The rear half of a drone's camera head is yours. It carries the servo that tilts the head, and turns with it by 90°, until its back faces up.

Coordinates from the tilt axis: x left, y rearward, z up.
- The servo body fills x -3.8 to 9.2, y ±4, z -4 to 10.5, less a 2.8 mm chamfer along its upper left edge, and is bonded in. Its 3.9 mm shaft leaves on the left, along the axis, and needs clearance.
- On the right the head turns on a fixed 5.4 mm pin.
- The front half meets yours at y = 0. Its outline there is 21.2 mm wide and 25.6 mm high, with cut corners. Its bosses, at (x, z) = (7.3, -7.2) and (-7.3, 7.2), take 1.4 x 6 mm thread-forming screws, which should enter by 4.6 mm. Their heads are 2.7 mm wide.
- Behind the axis, stay within a 16 mm radius.

The servo can stall at 0.02 N m. We build 100,000 a year.

The servo's reaction is the main load. Two ribs about 6.8 mm apart stand against its back, so 20 N mm of stall torque puts about 3 N on one of them and an equal pull on the bond at the other. That is easy for ABS, which can be injection moulded with the ribs in place and bonds well to the servo's case.

The ribs stop 4.03 mm from the axis. A shelf under the servo, 0.15 mm clear, sets its height. A stop at its inner end, 0.1 mm clear, keeps it from sliding off its shaft's seat.

The shell is 8 mm deep with 1.1 mm walls. With its bevelled rear edges it swings on a radius of about 14 mm. The half holes are 4.5 mm on the left, 0.3 mm clear of the shaft all round, and 5.6 mm on the right, where the head bears on the pin.

Hollow posts of about 4.8 mm take the screws from behind. The heads sit on floors 1.4 mm thick, so 4.6 mm of each 6 mm screw enters the front half.

The model, in build123d:

```python
"""Camera back."""

import math
from functools import cache
from build123d import *

WALL = 1.2
DRAFT = 1.0
CORE_DRAFT = 0.6
PLAY = 0.2  # on the diameter of a moulded journal
CLEAR_D = 1.6
HEAD_ROOM_D = 3.0
HOLLOW_POST_D = 4.8
HEAD = [(6.8, -12.8), (10.6, -9.2), (10.6, 9.2), (6.8, 12.8)]  # x, z
HEAD_BACK = 8
HEAD_BEVEL = 1.9
HEAD_WALL = 1.1
HEAD_SCREWS, HEAD_SCREW_FLOOR = [(7.3, -7.2), (-7.3, 7.2)], 1.4
CAMERA_PIN_D = 5.4
SERVO = (13, 8, 14.5)  # along its shaft, thickness, length
SERVO_RIBS_Z = (1.2, 8)
SERVO_SHAFT_D = 3.9
SERVO_SHAFT_IN = 4
ACROSS = Plane.XZ  # sketches in x and z, extruded toward the nose
ALONG = Plane.YZ  # sketches in y and z, extruded to the left


def both(half):
    """A closed outline from its left half."""
    return [*half, *((-x, y) for x, y in reversed(half))]


def box(x0, x1, y0, y1):
    return [(x0, y0), (x1, y0), (x1, y1), (x0, y1)]


def inset(outline, by):
    """The outline with every side moved inward."""
    points = [Vector(*p) for p in outline]
    way = math.copysign(1, sum(a.cross(b).Z for a, b in zip(points, points[1:] + points[:1])))
    normals = [Vector(0, 0, way).cross(b - a).normalized() for a, b in zip(points, points[1:] + points[:1])]
    corners = [p + (m + n) * (by / (1 + m.dot(n))) for p, m, n in zip(points, normals[-1:] + normals[:-1], normals)]
    return [(p.X, p.Y) for p in corners]


def prism(outline, start, end, slope=DRAFT, on=Plane.XY):
    """An outline (corners or a sketch), true at start, extruded to end and narrowing by slope on the way."""
    with BuildPart() as part:
        with BuildSketch(on.offset(start)):
            if isinstance(outline, list):
                Polygon(*outline, align=None)
            else:
                add(outline)
        extrude(amount=end - start)
        if slope:
            pull = on.z_dir * math.copysign(1, end - start)
            draft([f for f in part.faces() if abs(f.normal_at().dot(pull)) < 0.5], Plane(on.offset(start).origin, z_dir=pull), slope)
    return part.part


def pin(at, root, tip, d, slope=CORE_DRAFT, on=Plane.XY):
    """A boss or a core pin: d at its tip, wider at its root by the draft."""
    length = abs(tip - root)
    place = Plane(on.from_local_coords((*at, root)), x_dir=on.x_dir, z_dir=on.z_dir * math.copysign(1, tip - root))
    with BuildPart(place) as part:
        if slope:
            Cone(d / 2 + length * math.tan(math.radians(slope)), d / 2, length, align=(Align.CENTER, Align.CENTER, Align.MIN))
        else:
            Cylinder(d / 2, length, align=(Align.CENTER, Align.CENTER, Align.MIN))
    return part.part


def head_body(end, depth=0):
    """The front or back half of the head, from the plane of the axis to y = end."""
    way = -math.copysign(1, end)
    outline, length = inset(both(HEAD), depth), abs(end) - depth
    bevel = HEAD_BEVEL - 0.6 * depth
    with BuildPart() as part:
        add(prism(outline, 0, way * (length - bevel), DRAFT, ACROSS))
        add(prism(inset(outline, (length - bevel) * math.tan(math.radians(DRAFT))), way * (length - bevel), way * length, 38, ACROSS))
    return part.part


SERVO_X = (HEAD[1][0] - HEAD_WALL - 0.3 - SERVO[0], HEAD[1][0] - HEAD_WALL - 0.3)
SERVO_Z = (-SERVO_SHAFT_IN, SERVO[2] - SERVO_SHAFT_IN)


def trunnion_holes():
    return [pin((0, 0), 8, 12, SERVO_SHAFT_D + 0.6, 0, ALONG), pin((0, 0), -8, -12, CAMERA_PIN_D + PLAY, 0, ALONG)]


def head_screw_hole(at):
    return pin(at, -HEAD_BACK, -HEAD_SCREW_FLOOR, HEAD_ROOM_D - 0.1, on=ACROSS) + pin(at, -HEAD_BACK, 0, CLEAR_D, 0, ACROSS)


@cache
def head_half(end):
    """Shell with half of each trunnion's hole, and ribs that seat the servo."""
    way = -math.copysign(1, end)
    floor = way * (abs(end) - HEAD_WALL / 2)
    with BuildPart() as half:
        add(head_body(end))
        add(head_body(end, HEAD_WALL), mode=Mode.SUBTRACT)
        add([prism(box(-3.6, 3.6, z, z + WALL), way * (SERVO[1] / 2 + 0.03), floor, -CORE_DRAFT, ACROSS) for z in SERVO_RIBS_Z])
        add(trunnion_holes(), mode=Mode.SUBTRACT)
    return half.part


with BuildPart() as half:
    add(head_half(HEAD_BACK))
    add([pin(at, HEAD_WALL / 2 - HEAD_BACK, 0, HOLLOW_POST_D, on=ACROSS) & head_body(HEAD_BACK, HEAD_WALL / 2) for at in HEAD_SCREWS])
    add(prism(box(-3.6, 3.6, SERVO_Z[0] - 0.15 - WALL, SERVO_Z[0] - 0.15), -0.5, HEAD_WALL / 2 - HEAD_BACK, -CORE_DRAFT, ACROSS))  # shelf under the servo
    add(prism(box(SERVO_X[0] - 0.1 - WALL, SERVO_X[0] - 0.1, 3, 6.5), -0.5, HEAD_WALL / 2 - HEAD_BACK, -CORE_DRAFT, ACROSS))  # stop at its inner end
    add([head_screw_hole(at) for at in HEAD_SCREWS], mode=Mode.SUBTRACT)

result = half.part
```
